An electric gripper has to come off a robot's tool flange quickly and go back in the same position. Design the piece that stays on the flange. Quantity: 600 a year.

Heights are from the flange face. The flange follows ISO 9409-1-50-4-M6: a recess 31.5 H7, 6.5 deep; four M6 threads, 9 deep, on a 50 mm circle at 45 degrees; a 6 H7 pin hole on that circle at 0 degrees. In the recess stands a cable plug, 9.5 across and up to 10.5 high. Its lead leaves sideways at 8, needs 7.5 mm from the axis before it bends, and then runs up into the gripper, with 100 mm of slack.

The gripper's housing has a 65 H7 bore from 1.5 to 12, where a ledge stops it. Four radial countersunk M2.5 screws go through it at 7, at 80, 170, 260 and 350 degrees. Beyond 12 there is free room for screw heads. The wrist can apply 28 N m.

Two concentric fits do the locating, so I turn both on one piece of 6061-T6: a 31.47 mm spigot, 3 long, for the flange, and a 64.97 mm rim, 12 high, for the gripper. A diamond pin pressed in at 0 degrees sets this piece's angle without fighting the spigot. The gripper's angle on the rim comes from the countersunk heads of its four radial screws. These stand 90 degrees apart, so the gripper also fits a quarter or half turn out, and nothing on the part as drawn shows the right place. A line must be engraved on the 1.5 mm of rim that stays in sight, and one on the housing's edge to meet it.

Four M6 × 16 screws sit in 11 mm counterbores on 8.5 mm of metal and take 7.5 mm of the flange's thread. Their heads stand 2.5 above the top, in the free room.

The centre is open at 24 mm, so the plug's elbow passes through it. From 6 upward it widens to 35, which gives the lead room to bend at 8. The four radial threads are 7 mm deep. At 28 N m each screw carries 28 / 0.0325 / 4 = 215 N, and taking them out frees the gripper while this piece keeps its place. The gripper then draws off by the slack of its lead, and the plug is pulled before it goes further.

The part in FreeCAD (millimetres):

```python
"""Gripper adapter. The flange face lies at z = 83.5, and the gripper's side looks up."""

import FreeCAD as App
import Part
from FreeCAD import Vector

FLANGE_STEP = 83.5
PITCH = {2: 0.4, 2.5: 0.45, 3: 0.5, 6: 1}
CLEAR = {2: 2.4, 2.5: 2.9, 3: 3.4, 6: 6.6}
SLIP = 0.03
TIGHT = 0.02
LEAD_IN, EDGE = 0.5, 0.3
TOOL_PCD = 50
TOOL_RECESS_D = 31.5
TOOL_PIN_D = 6
GRIP_CLOCK = 10
ADAPTER_D = 65
ADAPTER_T = 12
ADAPTER_FLOOR = 8.5
CAN_ROW = 90.5
FLIP = App.Placement(Vector(0, 0, 0), App.Rotation(Vector(1, 0, 0), 180))


def bolt_circle(pcd, count, z, start=0):
    """Places round the axis, looking up."""
    spots = []
    for k in range(count):
        turn = App.Rotation(Vector(0, 0, 1), start + 360 * k / count)
        spots.append(App.Placement(turn.multVec(Vector(pcd / 2, 0, z)), turn))
    return spots


def round_about(d, count, z, start=0):
    """Places on a diameter, looking outward."""
    outward = App.Placement(Vector(0, 0, 0), App.Rotation(Vector(0, 1, 0), 90))
    return [spot * outward for spot in bolt_circle(d, count, z, start)]


def flipped(spots):
    return [spot * FLIP for spot in spots]


def outline(profile):
    """A turned profile of (diameter, z) or (diameter, z, chamfer) as points in the XZ plane."""
    corners, points = [Vector(p[0] / 2, 0, p[1]) for p in profile], []
    for k, (p, here) in enumerate(zip(profile, corners)):
        sides = (corners[k - 1], corners[(k + 1) % len(corners)])
        points += [here + (side - here).normalize() * p[2] for side in sides] if len(p) > 2 else [here]
    return points


def turned(profile):
    points = outline(profile)
    section = Part.Face(Part.makePolygon(points + [points[0]]))
    return section.revolve(Vector(0, 0, 0), Vector(0, 0, 1), 360)


def holes(spots, wall, flat=False):
    """Cutters with a wall of (diameter, z), running toward each spot's -z."""
    d, bottom = wall[-1]
    point = 0 if flat else 0.3 * d
    shape = turned([(0, 1), *wall, (0, bottom - point)])
    return [shape.transformed(spot.toMatrix()) for spot in spots]


def clearance(spots, m, depth):
    return holes(spots, [(CLEAR[m], 1), (CLEAR[m], -depth)])


def tapped(spots, m, depth):
    pitch = PITCH[m]
    d = round(m - pitch, 2)
    return holes(spots, [(m, 1), (m, -depth), (d, -depth), (d, -round(depth + 3 * pitch, 2))])


def reamed(spots, d, depth):
    pilot = pilot_drill(d)
    return holes(spots, [(d + 2 * EDGE, 1), (d + 2 * EDGE, 0), (d, -EDGE), (d, -depth), (pilot, -depth), (pilot, -depth - 0.6)])


def spot_faced(spots, d, depth):
    return holes(spots, [(d, 1), (d, -depth)], flat=True)


def pilot_drill(d):
    return round(d, 1) - 0.2


def tool_spots(z):
    return bolt_circle(TOOL_PCD, 4, z, 45)


ADAPTER_TOP = FLANGE_STEP + ADAPTER_T
ADAPTER = [(24, FLANGE_STEP - 3), (TOOL_RECESS_D - SLIP, FLANGE_STEP - 3, LEAD_IN), (TOOL_RECESS_D - SLIP, FLANGE_STEP), (ADAPTER_D - SLIP, FLANGE_STEP, EDGE), (ADAPTER_D - SLIP, ADAPTER_TOP, 0.2),
           (35, ADAPTER_TOP, LEAD_IN), (35, ADAPTER_TOP - 6), (24, ADAPTER_TOP - 6)]
ADAPTER_SEAT = FLANGE_STEP + ADAPTER_FLOOR


def adapter_holes():
    return (spot_faced(tool_spots(ADAPTER_TOP), 11, ADAPTER_TOP - ADAPTER_SEAT) + clearance(tool_spots(ADAPTER_SEAT), 6, ADAPTER_FLOOR + 0.5)
            + reamed(flipped(bolt_circle(TOOL_PCD, 1, FLANGE_STEP)), TOOL_PIN_D - TIGHT, 4) + tapped(round_about(ADAPTER_D, 4, CAN_ROW, 90 - GRIP_CLOCK), 2.5, 7))


adapter = turned(ADAPTER)
for hole in adapter_holes():
    adapter = adapter.cut(hole)

result = adapter.removeSplitter()
Part.show(result)
```
